- Two of these carry a cabinet door, one below its lower edge and one above its upper edge, 482 mm apart. One shape should serve both places.
- Datum: the door's upright hinge axis. The cabinet's flat steel front lies 15 mm behind it, and is free for 30 mm to either side.
- A pivot screw stands on the axis: a head 10 mm across and 4 mm high on the side away from the door, M6 thread, then a plain pin 4.5 mm across that enters the door's edge.
- The door needs about 0.2 mm of play in height. Above its upper edge only 5 mm are free, up to a flap whose back lies 11 mm in front of the axis; behind the flap there is room for the screw's head.
- The door weighs about 3.5 kg (estimate), with its centre of gravity 200 mm from the axis. It swings through 90° and is moved by hand with about 10 N.
- 600 a year, indoors.

Each pivot is a flat T of S235 plate, laser cut, tapped and welded to the cabinet's front by its wide end. It has no bend and is symmetrical, so the same piece is turned over for the upper place.

The plate is 4.76 mm thick. That gives the M6 pivot screw nearly five turns of thread. With 0.2 of play it takes 4.96 of the 5 mm under the flap, and the 0.04 left is less than the plate's tolerance in thickness.

The tab is 20 wide, which leaves 7 mm of metal beside the thread. At 12 past the axis its tip would lie 1 mm under the flap, and a thick plate would keep the flap from closing. So the tab reaches only 9 past the axis: it ends 2 mm behind the flap, with 6 mm of metal in front of the thread. Its root widens to 56 over the last 5 mm, for a longer weld.

The lower pivot bears the whole door: 34 N x 10 mm, where the tab widens, on a section of 20 x 4.76²/6 = 75.5 mm³ gives 4.5 MPa. The door's overhang adds only 34 x 200/482 = 14 N sideways at each pivot.

The pivot screw needs a thread to go in at all, so the tab has a hole right through on the hinge axis, drilled 5 mm and tapped M6. The model shows it at the thread's full 6 mm; the laser must leave it out, since a hole cut to that size would hold no thread.

The model, in build123d:

```python
"""Door pivot. A tab on the housing."""

import math
from build123d import *

T5 = 4.76
CABINET_Y = (-1280, -460)
DOOR_PIVOT = (-56, -1295)
RIGHT = (1, 0, 0)
BACK = (0, 1, 0)
UP = (0, 0, 1)
ALONG, CUT = {"X": RIGHT, "Y": BACK, "Z": UP}, Mode.SUBTRACT


def about(centre, size):
    return centre - size / 2, centre + size / 2


def span(size):
    """A size lies about zero; a pair of ends is put in order."""
    return tuple(sorted(size)) if isinstance(size, (tuple, list)) else about(0, size)


def extent(ends):
    return span(ends)[1] - span(ends)[0]


def rectangle(u, v, radius=0):
    (u0, u1), (v0, v1) = span(u), span(v)
    return [(u0, v0, radius), (u1, v0, radius), (u1, v1, radius), (u0, v1, radius)]


def workplane(axis, at):
    """Sketches across X are drawn in y and z, across Y in x and z, across Z in x and y."""
    return {"X": Plane.YZ, "Y": Plane.XZ, "Z": Plane.XY}[axis].offset(-at if axis == "Y" else at)


def outline(points):
    """The sketch through corners (u, v) or (u, v, radius)."""
    corners, arcs = [Vector(*point[:2]) for point in points], []
    for k, (here, point) in enumerate(zip(corners, points)):
        if len(point) > 2 and point[2]:
            back, on = (corners[k - 1] - here).normalized(), (corners[(k + 1) % len(corners)] - here).normalized()
            half = math.radians(back.get_angle(on)) / 2
            leg, rise = point[2] / math.tan(half), point[2] / math.sin(half) - point[2]
            arcs.append([here + back * leg, here + (back + on).normalized() * rise, here + on * leg])
        else:
            arcs.append([here])
    edges = []
    for arc, following in zip(arcs, arcs[1:] + arcs[:1]):
        if len(arc) > 1:
            edges.append(Edge.make_three_point_arc(*arc))
        if (following[0] - arc[-1]).length > 1e-6:
            edges.append(Edge.make_line(arc[-1], following[0]))
    return Face(Wire(edges))


def prism(axis, points, along, mode=Mode.ADD):
    prisms(axis, [points], along, mode)


def prisms(axis, outlines, along, mode=Mode.ADD):
    """A pattern of sketches in one extrusion."""
    extrude([workplane(axis, span(along)[0]) * outline(points) for points in outlines], extent(along), dir=ALONG[axis], mode=mode)


def block(x, y, z, mode=Mode.ADD):
    prism("Z", rectangle(x, y), z, mode)


def screw_holes(piece):
    """Cuts the holes that HOLES lists for this piece; a tapped one is drawn at its thread's outside diameter."""
    for kind in ("counterbore", "clear", "tapped"):
        if tools := [Solid.make_cylinder(d / 2, depth, Plane(mouth, z_dir=way)) for what, d, depth, mouth, way in HOLES[piece] if what == kind]:
            add(tools, mode=CUT)


HOLES = {"Door pivot": [("tapped", 6, T5, (0, 0, -T5), UP)]}  # M6 on the hinge axis, drilled 5

root = CABINET_Y[0] - DOOR_PIVOT[1]
with BuildPart() as pivot:
    block(20, (-9, root), (-T5, 0))  # ends 2 behind the flap
    block(56, (root - 5, root), (-T5, 0))
    screw_holes("Door pivot")

result = pivot.part
```
